Inside an ocean float a small pump blows up an air bladder. This block joins the four parts of that air line and holds them on a sheet-metal chassis, which is the datum and will be drilled to suit.

- From the pump: a check valve, in line with the pump's outlet, 10 mm above the sheet.
- To the bladder: a hose tail at the opposite end, on the same line.
- On one side: a vent valve 19 mm across and a pressure sensor 14 mm across, next to each other, with room to screw each in.
- All four have M5 studs 4.5 mm long with sealing rings.
- The other side may reach 20 mm from the line, where the sheet ends.
- Up to 0.8 bar of dry air; the passage at least 3 mm.
- Held from under the sheet. 720 a year.

All four parts need the same air, so one straight gallery serves them. I drill it 4.2 mm right through, which is also the tapping size for M5, and thread both ends 6.5 mm deep. The valve and sensor ports are drilled from the side until they meet it. No passage needs plugging.

The gallery lies 10 mm up, in line with the pump. The 19 mm valve then clears the sheet by 0.5 mm. The side ports are 26 mm apart, which leaves 9.5 mm between the two bodies for fingers or a spanner.

At 0.8 bar strength is no question, so the size follows from the threads: 50 mm long, 20 mm high and 28 mm wide. The gallery is off centre, 10 mm from the port side and 18 mm from the other. That wider side has two M3 threads in the underside, 12 mm from the gallery, so they can't break into it. The block is sawn from 50 x 20 mm aluminium flat bar, so the bar's own smooth edges take the sealing rings of check valve and hose tail. The port side is a sawn face, too rough for the rings of valve and sensor: I leave 1 mm on it and mill it to size. The block is then drilled and tapped in a jig.

CAD program (CadQuery, mm):

```python
"""Valve block. One gallery along x joins check valve, vent valve, pressure sensor and bladder hose; z = 0 lies on the chassis."""

import math
import cadquery as cq

BLOCK_L = 50
BLOCK_Y = (-10, 18)
BLOCK_T = 20
BLOCK_PORT_X = (-13, 13)
BLOCK_SCREWS = [(-19, 12), (19, 12)]
AIR_THREAD_L = 6.5
PITCH = {3: 0.5, 4: 0.7, 5: 0.8, 6: 1}


def drilled(d, depth):
    """A blind hole below z = 0, with the drill's point."""
    point = depth + d / 2 * math.tan(math.radians(20))
    return (
        cq.Workplane("XZ")
        .polyline([(0, 1), (d / 2, 1), (d / 2, -depth), (0, -point)])
        .close()
        .revolve(360, (0, 0), (0, 1))
    )


def tap_drill_depth(d, depth):
    return depth + 2.5 * PITCH[d]


def tapped(d, depth, drill_depth):
    thread = cq.Workplane("XY", origin=(0, 0, -depth)).circle(d / 2).extrude(depth + 1)
    return drilled(d - PITCH[d], drill_depth).union(thread)


near, far = BLOCK_Y
part = cq.Workplane("XY", origin=(0, (near + far) / 2, 0)).box(
    BLOCK_L, far - near, BLOCK_T, centered=(True, True, False)
)

gallery = (
    cq.Workplane("YZ", origin=(-BLOCK_L / 2, 0, BLOCK_T / 2))
    .circle((5 - PITCH[5]) / 2)
    .extrude(BLOCK_L)
)
part = part.cut(gallery)
for way in (-1, 1):
    thread = (
        cq.Workplane("YZ", origin=(way * BLOCK_L / 2, 0, BLOCK_T / 2))
        .circle(5 / 2)
        .extrude(-way * AIR_THREAD_L)
    )
    part = part.cut(thread)

port = tapped(5, AIR_THREAD_L, -near).rotate((0, 0, 0), (1, 0, 0), 90)
for x in BLOCK_PORT_X:
    part = part.cut(port.translate((x, near, BLOCK_T / 2)))

screw = tapped(3, AIR_THREAD_L, tap_drill_depth(3, AIR_THREAD_L)).rotate((0, 0, 0), (1, 0, 0), 180)
for x, y in BLOCK_SCREWS:
    part = part.cut(screw.translate((x, y, 0)))

result = part
```
